- Carries the backpack of a walking exoskeleton on its pelvic beam. A therapist steadies the machine by handles on that backpack.
- Axes: x forward, y up from the beam's mid-height, z sideways from the middle.
- Beam: rear face at x = -155, top edge at y = 31, M6 threads at y -6 and 16, z ±24.
- Back plate: front face at x = -201. Four M5 screws come through it from behind at y 106 and 140, z ±24, and reach 8 mm past its front face.
- Load: 300 N in any direction at y = 360.
- The backpack's floor, at y 33 to 35.5, has an opening 78 mm wide that ends at x = -164.
- A computer board stands 15 mm in front of the back plate, on posts at z ±45.
- 60 a year.

The back plate's face stands 46 mm behind the beam's, so the part has to step back as it rises. I make it a strap with two 45° bends, 8 mm thick and 76 wide, which just passes the floor opening.

A pull to the rear is the worst case. It bends the strap hardest at the upper pair of M6 holes, with 300 N x 344 mm = 103 N m; the countersinks leave about 600 mm³ there, so the stress is some 170 MPa. A sideways push meets the 76 mm width at the strap's straight ends, but it twists the slope between the bends with 300 N x 270 mm x sin 45° = 57 N m. That makes some 38 MPa of shear, so the pull to the rear still governs.

7075 carries this easily, but an 8 mm strap of it would crack if bent cold to a 12 mm inside radius. So the profile is milled from the solid, which is reasonable for 60 a year.

The M6 screws are countersunk from behind and lie flush, below the backpack's floor. At the top the M5 threads are cut straight into the strap, whose 8 mm takes the screws' full reach, so no nuts stand in the way of the computer.

CAD program (build123d, mm):

```python
"""Upright."""

import math
from build123d import *

def sin(degrees):
    return math.sin(math.radians(degrees))


def cos(degrees):
    return math.cos(math.radians(degrees))


def grid(xs, ys):
    return [(x, y) for x in xs for y in ys]


def about(middle, half):
    return (middle - half, middle + half)


BEAM_X = (-155, -123)
UPRIGHT_W, UPRIGHT_T = 76, 8
UPRIGHT_FOOT = grid((-6, 16), (-24, 24))
PLATE_X = -205
PLATE_SHEET = 4
SPINE_Z = 24
SPINE_BOLTS = (106, 140)
UPRIGHT_HEAD = grid(SPINE_BOLTS, about(0, SPINE_Z))
CLEARANCE = {3: 3.4, 4: 4.5, 5: 5.5, 6: 6.6}
SINK = 2.24  # ISO 10642 head across, in diameters
CUT = Mode.SUBTRACT


def rounding(before, corner, after):
    """Start, middle and end of the arc that rounds a corner (x, y, radius)."""
    a, p, b = (Vector(*q[:2]) for q in (before, corner, after))
    if len(corner) < 3 or not corner[2]:
        return [p]
    u, v = (a - p).normalized(), (b - p).normalized()
    half = u.get_angle(v) / 2
    run = corner[2] * cos(half) / sin(half)
    return [p + u * run, p + (u + v).normalized() * (corner[2] / sin(half) - corner[2]), p + v * run]


def outline(*corners):
    """A face through corners (x, y) or (x, y, radius)."""
    arcs = [rounding(corners[k - 1], c, corners[(k + 1) % len(corners)]) for k, c in enumerate(corners)]
    edges = []
    for arc, following in zip(arcs, arcs[1:] + arcs[:1]):
        if len(arc) == 3:
            edges.append(Edge.make_three_point_arc(*arc))
        if (following[0] - arc[-1]).length > 1e-6:
            edges.append(Edge.make_line(arc[-1], following[0]))
    return Face(Wire(edges))


def disc(diameter, at=(0, 0)):
    return Face(Wire.make_circle(diameter / 2, Plane((*at, 0))))


def band(path, thickness):
    """The section of a strip that follows a centre line of corners (x, y, radius)."""
    points = [Vector(*p[:2]) for p in path]
    ways = [(b - a).normalized() for a, b in zip(points, points[1:])]
    sides = []
    for side in (thickness / 2, -thickness / 2):
        row = []
        for corner, p, u, v in zip(path, points, ways[:1] + ways, ways + ways[-1:]):
            q = p + Vector(-u.Y - v.Y, u.X + v.X) * (side / (1 + u.dot(v)))
            row.append((q.X, q.Y, corner[2] - math.copysign(1, u.cross(v).Z) * side if len(corner) > 2 else 0))
        sides.append(row)
    return outline(*sides[0], *sides[1][::-1])


def plane_at(axis, value):
    """Sketches across z take (x, y), across y (x, z), across x (y, z)."""
    return {"z": Plane.XY.offset(value), "y": Plane.XZ.offset(-value), "x": Plane.YZ.offset(value)}[axis]


WAY = {"x": Vector(1, 0, 0), "y": Vector(0, 1, 0), "z": Vector(0, 0, 1)}


def pad(sketches, start, end, axis="z", mode=Mode.ADD):
    """Extrudes one sketch, or several, from start to end along an axis."""
    faces = [plane_at(axis, start) * s for s in (sketches if isinstance(sketches, list) else [sketches])]
    extrude(faces, amount=end - start, dir=WAY[axis], mode=mode)


def pocket(sketches, start, end, axis="z"):
    pad(sketches, start, end, axis, CUT)


def holes(points, diameter, start, end, axis="z"):
    pocket([disc(diameter, p) for p in points], start, end, axis)


def cones(points, mouth, throat, face, inward, axis="z"):
    """90 degree countersinks or lead-ins on a face; inward is the way into the piece, 1 or -1."""
    add([Solid.make_cone(mouth / 2, throat / 2, (mouth - throat) / 2, Plane(plane_at(axis, face).from_local_coords(p), z_dir=WAY[axis] * inward)) for p in points], mode=CUT)


def sunk_holes(points, size, face, end, axis="z"):
    holes(points, CLEARANCE[size], face, end, axis)
    cones(points, SINK * size, CLEARANCE[size], face, math.copysign(1, end - face), axis)


UPRIGHT_X = (BEAM_X[0] - UPRIGHT_T / 2, PLATE_X + PLATE_SHEET + UPRIGHT_T / 2)
UPRIGHT = [(UPRIGHT_X[0], -21), (UPRIGHT_X[0], 52, 16), (UPRIGHT_X[1], 52 + UPRIGHT_X[0] - UPRIGHT_X[1], 16), (UPRIGHT_X[1], 152)]

with BuildPart() as upright:
    pad(band(UPRIGHT, UPRIGHT_T), -UPRIGHT_W / 2, UPRIGHT_W / 2)
    sunk_holes(UPRIGHT_FOOT, 6, BEAM_X[0] - UPRIGHT_T, BEAM_X[0], "x")
    holes(UPRIGHT_HEAD, 5, *about(UPRIGHT_X[1], UPRIGHT_T / 2), "x")

result = upright.part
```
